Crew members lift loose ballast blocks on and off a camera rig. Each 25 kg steel block needs a grip.

- The block has a notch in its top edge, 110 mm wide and 78 mm deep, through its thickness of 101.6 mm.
- The grip spans the notch. Its centre line lies 18 mm below the block's top and must not rise above that top.
- A gloved hand needs at least 45 mm below it.
- Allow for a jerk of twice the block's weight.
- Block and grip are painted together. 120 grips are needed a year.

A plain length of round bar is enough: S235, 19.05 mm in diameter, sawn 1 mm shorter than the notch measures, nominally 109 mm. At 109.94 mm it would have only 0.03 mm at each end of the notch, which neither a saw nor the cutting of a notch in 101.6 mm steel can hold: many bars would not go in. The 0.5 mm left at each end still welds without packing.

The diameter comes from the hand, not from strength. Between the bar's underside and the notch's floor there remain 78 - 18 - 9.5 = 50.5 mm for a glove, and the bar's top stays 8.5 mm below the block's.

Jerked at twice its weight, the block pulls 490 N. Taken as a simple beam, the bar sees 490 x 110 / 4 = 13.5 N m, or 20 MPa. A tube would only take weight off a block whose purpose is weight.

The part in CadQuery (millimetres):

```python
"""Ballast handle. The bar stands along z, with its middle at the origin; in the block it lies level across the notch, midway through the thickness and 18 below the top."""

import cadquery as cq

SEAM = 0.5  # at each end of the bar; it is sawn to suit the measured notch
WEIGHT_NOTCH = (110, 78)
HANDLE_D = 19.05

z0 = -WEIGHT_NOTCH[0] / 2 + SEAM
z1 = WEIGHT_NOTCH[0] / 2 - SEAM

result = cq.Workplane("XY").workplane(offset=z0).circle(HANDLE_D / 2).extrude(z1 - z0)
```
